A table top for grooming dogs is a wood-based panel with a rubber mat glued on it. Together they are 20 mm thick and measure 807 x 482 mm, with corners of 26.5 mm radius. The mat has grooves 0.7 mm deep that run out at the long edges.

Design what closes this edge. It has to keep water out of the panel, stop claws from lifting the mat, and be kind to hands and shins. It sees shampoo, disinfectant and knocks in a van. 6,000 tops a year, one set each.

One strip should cover panel edge, glue line and mat edge together, so the section is a channel. It is 23 mm high and 6 mm wide with 1.5 mm walls. Its 20 mm opening takes panel and mat, and its lips reach 4.5 mm over both faces. The upper lip holds the mat's edge down. Sealant under it fills the grooves, which would otherwise lead water to the panel.

PVC stands up to the cleaning agents, extrudes to this section, and can be bent warm and solvent-welded. One length of about 2.54 m goes right round, with outside corners of 28 mm radius. The only joint is a butt in the middle of the back edge, drawn with a 0.1 mm gap and closed by the solvent.

The outer edges of the section are rounded to 0.6 mm for hands. The lips stand 1.5 mm proud of both faces, so anything clamped to the edge must step over them.

The part in CadQuery (millimetres):

```python
"""Edge band."""

import cadquery as cq

TOP_L = 810
TOP_W = 485
TOP_R = 28
BOARD_T, MAT_T = 18, 2  # under the edge band
BAND_T, BAND_LIP, BAND_GAP = 1.5, 6, 0.1  # a channel whose lips close over mat and board
BAND_H = BOARD_T + MAT_T + 2 * BAND_T
BAND_R = 0.6


def ring_line(length, width, radius, gap):
    """Round a rectangle, from the middle of its back."""
    end, back = length / 2 - radius - gap / 2, length - 2 * radius
    side = width - 2 * radius
    return (
        cq.Workplane("XY")
        .moveTo(-gap / 2, width / 2)
        .hLine(-end)
        .tangentArcPoint((-radius, -radius))
        .vLine(-side)
        .tangentArcPoint((radius, -radius))
        .hLine(back)
        .tangentArcPoint((radius, radius))
        .vLine(side)
        .tangentArcPoint((-radius, radius))
        .hLine(-end)
        .wire()
    )


def band_line():
    return ring_line(TOP_L, TOP_W, TOP_R, BAND_GAP)  # the ends are solvent-welded


path = band_line()
channel = (
    cq.Workplane("YZ", origin=(-BAND_GAP / 2, 0, 0))
    .moveTo(TOP_W / 2 - BAND_LIP, BAND_H / 2)
    .hLine(BAND_LIP - BAND_R)
    .tangentArcPoint((BAND_R, -BAND_R))
    .vLine(-(BAND_H - 2 * BAND_R))
    .tangentArcPoint((-BAND_R, -BAND_R))
    .hLine(-(BAND_LIP - BAND_R))
    .vLine(BAND_T)
    .hLine(BAND_LIP - BAND_T)
    .vLine(BAND_H - 2 * BAND_T)
    .hLine(-(BAND_LIP - BAND_T))
    .close()
)
band = channel.sweep(path)

result = band
```
